The frame of a push spreader has two parallel legs of 25 mm round steel tube, their centrelines 356 mm apart. Design the member that ties them together low down.

It lies square across the front of both legs and is welded there, 119 mm up each leg from the axle. It may reach the legs' outer sides, 190 mm from the machine's middle, but not beyond, as the wheels run there. A gear disc turns below it and a spinner above it; keep within 25 mm of its own centreline.

The worst load comes from a full machine on a 15 degree side slope: 132 N sideways at one leg's foot, trying to lean the leg over. The frame is powder coated and oven cured after welding, and then meets salt and fertiliser. Yearly need: 20,000.

The leaning leg bends this joint by 132 N × 119 mm = 15.7 Nm, in the plane of the two legs. A flat end laid against each leg is stiff in that plane and needs no notching.

So I take 22 × 1.5 mm S235 tube, 368 mm long, and press both ends flat over 24 mm. Each flat is 34 mm wide along the leg and 3 mm thick. Its section modulus is 568 mm³, so the stress is 28 MPa even if this joint takes the whole moment. The ends stop 184 mm from the middle, past the legs' centrelines and short of their outer sides, which leaves a ledge for the weld.

Pressing closes both ends, so a 3 mm hole at mid-length lets the air out when the tube is welded and cured.

The model, in FreeCAD:

```python
"""Lower cross tube."""

import FreeCAD as App
import Part
from FreeCAD import Vector
from math import atan2, degrees, pi

BAR = 22
TUBE_WALL = 1.5
RUN_OUT = 1.2  # diameters from a pressed flat to the round tube
LOWER_FLAT = 24
LOWER_L = 368
VENT_D = 3


def slot_edges(width, height, z):
    """A slot's outline, long in Y, counterclockwise from the middle of its +X side."""
    r, y = height / 2, (width - height) / 2
    start, a, top, b, c, bottom, d = (
        Vector(*p, z)
        for p in ((r, 0), (r, y), (0, y + r), (-r, y), (-r, -y), (0, -y - r), (r, -y))
    )
    return [
        Part.makeLine(start, a),
        Part.Arc(a, top, b).toShape(),
        Part.makeLine(b, c),
        Part.Arc(c, bottom, d).toShape(),
        Part.makeLine(d, start),
    ]


def circle_edges(radius, corner, z):
    """A circle from +X, divided at the angles of a slot's corners."""
    angles = (0, corner, 180 - corner, 180 + corner, 360 - corner, 360)
    return [
        Part.makeCircle(radius, Vector(0, 0, z), Vector(0, 0, 1), a, b)
        for a, b in zip(angles, angles[1:])
    ]


def pressed_end(d, wall, flat):
    """A tube's end pressed shut along X, its tip at the origin, round again up Z."""
    width = pi * (d - wall) / 2 + wall
    solids = []
    for inset in (0, wall):
        w, h = width - 2 * inset, max(2 * (wall - inset), 0.1)
        corner = degrees(atan2((w - h) / 2, h / 2))
        tip = slot_edges(w, h, 0)
        slot = slot_edges(w, h, flat)
        circle = circle_edges(d / 2 - inset, corner, flat + RUN_OUT * d)
        faces = [edge.extrude(Vector(0, 0, flat)) for edge in tip]
        faces += [Part.makeRuledSurface(s, c) for s, c in zip(slot, circle)]
        faces.append(Part.Face(Part.Wire(tip)))
        faces.append(Part.Face(Part.Wire(circle)))
        solids.append(Part.Solid(Part.Shell(faces)))
    outer, inner = solids
    return outer.cut(inner)


length = LOWER_L
flat = LOWER_FLAT
wall = TUBE_WALL

round_length = length - 2 * (flat + RUN_OUT * BAR)
end = pressed_end(BAR, wall, flat).translated(Vector(0, 0, -length / 2))

base = Vector(0, 0, -round_length / 2)
tube = Part.makeCylinder(BAR / 2, round_length, base)
tube = tube.cut(Part.makeCylinder(BAR / 2 - wall, round_length, base))
tube = tube.multiFuse([end, end.rotated(Vector(0, 0, 0), Vector(1, 0, 0), 180)])
tube = tube.removeSplitter()
vent = Part.makeCylinder(VENT_D / 2, BAR, Vector(0, 0, 0), Vector(1, 0, 0))

result = tube.cut(vent)
Part.show(result)
```
